A suction pipe passes down through the floor of a condensate pan. A collar round it must keep the pan's water from running out through the hole. Heights count from the pan's underside; mm.

- Pan: coated steel, 1.2 thick, with a round hole of 22 for the collar
- Pipe: 16 outside, concentric
- A rubber bush with a spigot of 20, 8 long, plugs into the collar's mouth, and its brim stands 2.5 above the rim
- The pipe's lowest side branch has its underside at 20.8
- Water stands up to 7 high when the drain is blocked
- Always damp, inside and out; the inside can't be coated reliably
- 2,000 a year

Height is the real choice. The water can reach 7 mm, and bush and branch leave room up to about 18 mm. I make the collar 12 mm high: 5 mm above the worst water level, with the bush's brim still more than 6 mm under the branch. It also takes the full 8 mm of the bush's spigot.

Hole and bush set the diameters, 22 outside and 20 inside, so the wall is 1 mm. That is thick enough to weld to the pan all round.

Coating won't reach reliably into the narrow bore, where damp sits between metal and rubber. Stainless steel 304 doesn't depend on it. The collar is simply sawn from tube and deburred, so that the edge doesn't cut the bush.

CAD program (build123d, mm):

```python
"""Header upstand."""

from build123d import *

UPSTAND_DS = (22, 12)
UPSTAND_H = 12
SPOUT_WALL = 1


def turned(*outline):
    """A round piece about z, from the (radius, z) corners of its section."""
    with BuildPart() as part:
        with BuildSketch(Plane.XZ):
            Polygon(*outline, align=None)
        revolve(axis=Axis.Z)
    return part.part


def sleeve(outside, bore, length, z=0):
    return turned((bore / 2, z), (outside / 2, z), (outside / 2, z + length), (bore / 2, z + length))


d = UPSTAND_DS[0]

result = sleeve(d, d - 2 * SPOUT_WALL, UPSTAND_H)
```
